A small camera ball tilts between the two arms of a fork. A motor holds one side, and this part is the pivot on the other. The fork's arm is sintered nylon with a 12.1 mm through hole, and its inner face is the datum. The ball's bearing, 10 × 19 × 5 mm, starts 1 mm inboard of that face, and its inner ring must sit without play. The camera's 2 mm lead, in a bush of 7 mm outside diameter, has to pass along the axis and must not chafe. The ball swings through 110°, and a hard landing puts about 8 N on this side. The pivot is inserted from outside, after the ball is in place. 120 are made each year.

Eight newtons are nothing here; the fit is what matters. A bearing seat without play needs about a hundredth of a millimetre, which sintered nylon does not hold. The axle is therefore turned from 6061 aluminium bar, with its journal finished to 10.01 mm for a light press in the inner ring. It is left bare, so no coating changes the fit.

A 12 mm shoulder, 4 mm long, sits 3 mm deep in the fork's hole, where it is bonded on about 113 mm² of wall. Its last millimetre bridges the gap and stops against the inner ring, which spaces the ball from the arm.

The journal is 5 mm long, as wide as the bearing, with a small chamfer to start the press. A 7 mm bore takes the lead's bush and still leaves 1.5 mm of wall. As the diameters step down inward, the 9 mm long piece goes in from outside.

The part in CadQuery (millimetres):

```python
"""Tilt axle. Its journal takes a 6800 bearing; the camera's lead runs through it.

x runs inward along the axis from the shoulder's outer end; the inner face of the fork's arm is at x = 3.
"""

import cadquery as cq

AXLE_BORE = 7
JOURNAL = 10.01  # m6, for the 6800 bearing

profile = [(0, AXLE_BORE / 2), (9, AXLE_BORE / 2), (9, 4.7), (8.7, JOURNAL / 2), (4, JOURNAL / 2), (4, 6), (0, 6)]

result = cq.Workplane("XY").polyline(profile).close().revolve(360, (0, 0, 0), (1, 0, 0))
```
